A 300 °C plate stands in this tray, which catches spilt solvent and carries a hinged lid. The origin is on the tray's underside, on the axis of a lead pipe; x runs to the rear.

- The lead pipe is 25 mm in diameter and is fixed tight in the floor. Its mouth is at z = 7, and 0.15 litre must stay below it.
- Four posts with 8 mm necks come up at x = -75.9 and 78.1, y = ±77. Each clamps the floor between a sealing ring 14 mm wide below and a nut above, which closes its hole to the spill.
- The shut lid's inner faces are at x = -107.8, y = ±107.8 and z = 40.8. It must rest on the tray. Its short rear flange reaches down to z = 31.
- Two hinges seat on the plane x = 109, level with the lid's rear. They have M4 screws at z = 11, y = ±42.5 and ±72.5.
- A screw head 7.6 mm wide stands 2.7 mm in from the inner face of the lid's front at y = 0, z = 18, and swings up with it.
- Up to 140 °C, acetone and PGMEA. 300 a year.

The tray must be leak tight and resist solvent, so it is a folded pan of 1.5 mm 304 with its corners TIG welded and polished. Deep drawing would need a die that 300 a year does not repay.

The floor measures 212.8 x 210.6 mm inside. Over the 5.5 mm up to the pipe's mouth it holds 0.24 litre.

The side walls are 40.8 mm high and carry the shut lid. Front and rear stop at 30.6 mm, so the rear wall ends 0.4 mm below the lid's flange. That wall lies at x = 109 for the hinges. The other three stand 1 mm inside the lid.

The rear wall's 5.4 mm holes take M4 clinch nuts. Their lowest edge is at z = 8.3, above the spill. A notch 12 mm wide in the front wall clears the lid's screw head, and its bottom at z = 12 is also above the spill.

Post holes are 8.3 mm, and the pipe's is 25.2 mm.

CAD program (CadQuery, mm):

```python
"""Tray."""

import math

import cadquery as cq

CLINCH = {3: (4.2, 6.3, 1.5), 4: (5.4, 7.9, 2), 5: (6.4, 8.7, 2)}  # clinch nuts: shank, body, height
SEAM, WELD_SEAM = 0.4, 0.2  # between the edges of folded sheet: left open, welded


def square(half):
    return [(x, y) for x in (-half, half) for y in (-half, half)]


FOOT_H = 18
HOUSING_H = 124
DECK = FOOT_H + HOUSING_H
POST_H = 25
NECK = 8
NECK_HOLE = NECK + 0.3
LID_T, TRAY_T = 1.2, 1.5
TRAY_Z = DECK + POST_H
LID, LID_H, LID_FLANGE = 218, 42, 11
LID_Z = TRAY_Z + LID_H
LID_PLAY = 1  # round the tray
TRAY_INSET = LID_T + LID_PLAY  # the rear wall alone lies flush with the lid
POSTS = [(x + TRAY_INSET / 2, y) for x, y in square(77)]  # centred under the tray
HINGE_PITCH = 30
HINGE_ROW = 12
HINGE_Y, HINGE_Z = (-57.5, 57.5), LID_Z - 19
HINGE_SCREWS = [y + s * HINGE_PITCH / 2 for y in HINGE_Y for s in (-1, 1)]
KNOB_UP = 18
KNOB_NOTCH = 12
PIPE_D = 25
PIPE_HOLE = PIPE_D + 0.2


def edge_at(origin, outward, inside):
    """Where a bend starts on a sheet's outer face: x along it, y outward, z to the inside of the bend."""
    return cq.Location(cq.Plane(origin, cq.Vector(outward).cross(cq.Vector(inside)), inside))


def flange(edge, t, width, height, wing, radius=0):
    """A square bend, with an inside radius of one thickness, and its flat. Wings widen it along the bend, to close a box's corner."""
    bent = (
        cq.Workplane("XZ")
        .moveTo(0, t / 2)
        .rect(width + 4 * wing, t)
        .revolve(90, (0, 2 * t), (1, 2 * t))
    )
    sections = []
    for share in (0, 0.5, 1):
        half = width / 2 + share * wing
        angle = math.radians(share * 90)
        corners = [(-half, 2.5 * t), (half, 2.5 * t), (half, 0.5 * t), (-half, 0.5 * t)]
        points = [cq.Vector(x, r * math.sin(angle), 2 * t - r * math.cos(angle)) for x, r in corners]
        sections.append(cq.Wire.makePolygon(points, close=True))
    bent = bent.intersect(cq.Workplane(obj=cq.Solid.makeLoft(sections, True)))

    flat = (
        cq.Workplane()
        .box(width + 2 * wing, t, height, centered=(True, False, False))
        .translate((0, t, 2 * t))
    )
    if radius:
        flat = flat.edges("|Y and >Z").fillet(radius)
    return cq.Workplane(obj=bent.union(flat).val().moved(edge))


t, bend = TRAY_T, 2 * TRAY_T
long, wide = LID - TRAY_INSET - 2 * bend, LID - 2 * TRAY_INSET - 2 * bend
tray = (
    cq.Workplane()
    .box(long, wide, t, centered=(True, True, False))
    .translate((TRAY_INSET / 2, 0, 0))
)
for s in (-1, 1):
    end = edge_at((TRAY_INSET / 2 + s * long / 2, 0, 0), (s, 0, 0), (0, 0, 1))
    tray = tray.union(flange(end, t, wide, LID_H - LID_FLANGE - SEAM - bend, wing=bend))
    side = edge_at((TRAY_INSET / 2, s * wide / 2, 0), (0, s, 0), (0, 0, 1))
    tray = tray.union(
        flange(side, t, long, LID_H - LID_T - bend, wing=t - WELD_SEAM, radius=4)  # the shut lid rests on these
    )

floor_holes = (
    cq.Workplane()
    .circle(PIPE_HOLE / 2)
    .pushPoints(POSTS)
    .circle(NECK_HOLE / 2)
    .extrude(t, both=True)
)
notch = (  # passes the knob's screw
    cq.Workplane("YZ")
    .workplane(offset=TRAY_INSET + t / 2 - LID / 2)
    .center(0, KNOB_UP + LID_H / 2)
    .slot2D(LID_H + KNOB_NOTCH, KNOB_NOTCH, 90)
    .extrude(t, both=True)
)
hinge_holes = (
    cq.Workplane("YZ")
    .workplane(offset=LID / 2)
    .pushPoints([(y, HINGE_Z - HINGE_ROW - TRAY_Z) for y in HINGE_SCREWS])
    .circle(CLINCH[4][0] / 2)
    .extrude(t, both=True)
)

result = tray.cut(floor_holes).cut(notch).cut(hinge_holes)
```
